- Locks a switch plug to its busway duct while the switch is ON, and stops it being fitted in that state.
- Datum: the axis of an 8 mm post, with 4.4 mm between shoulder and clip; y points to the duct, x to the right.
- Driven by an 8 mm rod parallel to the post. It moves from (-10.3, -55.3) at OFF to (10.3, -62.9) at ON, on a 22 mm arc about (-6.5, -77).
- Passes a slot in the plug's back, x from 2.5 to 25.5 at y = 21.5 to 23.
- Duct wall: y from 28 to 30, with a slot from x = 3.5 to 24.5. At OFF the hook must pass freely; at ON it must hold.
- Load: someone pulls the plug with 200 N.
- Indoors; 3,000 needed yearly.

The rod's two places swing a forked lever by 20 degrees about the post. That is enough to carry a barb sideways behind the duct's wall, so one flat lever does the job. It is laser-cut from 4 mm S235.

The fork's slot is 8.6 mm wide and runs from 49 to 66.5 mm from the post. The rod's distance varies from about 55 to 64 mm, so it never bottoms or leaves.

At OFF the barbed end spans x from about 5 to 22 and clears the duct's slot on both sides. At ON its face lies at y = 32, 2 mm behind the wall, and reaches from x = 4 to -6. If the plug is offered up at ON, the blunt tip meets the wall beside the slot.

The neck is 8 mm wide. With 200 N at the barb's far end, 14 mm off its centre, it sees 2,800 / 42.7 + 6 = 72 MPa.

The part in OpenSCAD (millimetres):

```openscad
// Duct hook. As it lies at ON: its barb is behind the duct's wall, or else its tip butts on that wall. It also keys the plug.

$fn = 96;

PLAY = 0.2;                      // of a pin in a cut hole
FLOAT = 0.6;                     // between bent or welded pieces
LEVER_T = 4;
POST_D = 8;
BAIL_Y = 55;
BAIL_THROW = 30;
TAIL_ARM = 22;
TAIL_ANGLE = 70;
ROD_D = 8;
DUCT_HOOK_AT = [6.5, 132];
DUCT_HOOK_FORK = [49, 66.5, 6];  // the fork's root and tips, and its prongs' width
DUCT_HOOK = [[4, 0], [12, 8], [12, 32], [4, 54], [-14, 54], [-6, 32], [4, 32]];     // as it lies at ON

function polar(r, angle) = [r * cos(angle), r * sin(angle)];
function bearing(origin, point) = atan2(point[1] - origin[1], point[0] - origin[0]);
function on_bail(arm, angle) = [0, BAIL_Y] + polar(arm, angle);

tail_rod = on_bail(TAIL_ARM, TAIL_ANGLE - BAIL_THROW);     // at ON
hook_turn = bearing(DUCT_HOOK_AT, tail_rod);

root = DUCT_HOOK_FORK[0];
tip = DUCT_HOOK_FORK[1];
prong = DUCT_HOOK_FORK[2];

// A rectangle between given edges.
module span(u0, u1, v0, v1) {
    translate([u0, v0])
        square([u1 - u0, v1 - v0]);
}

// The fork, along +x from the post.
module fork() {
    slot_r = (ROD_D + FLOAT) / 2;
    difference() {
        union() {
            span(0, root, -POST_D + 2, POST_D - 2);
            span(root - 2 * prong, tip, -ROD_D / 2 - prong, ROD_D / 2 + prong);
        }
        hull()
            for (x = [root + slot_r, 2 * tip - root - slot_r])
                translate([x, 0])
                    circle(r = slot_r);
    }
}

module hook() {
    linear_extrude(height = LEVER_T)
        difference() {
            union() {
                rotate(hook_turn)
                    fork();
                circle(r = POST_D + 3);
                polygon(DUCT_HOOK);
            }
            circle(d = POST_D + PLAY);
        }
}

hook();
```
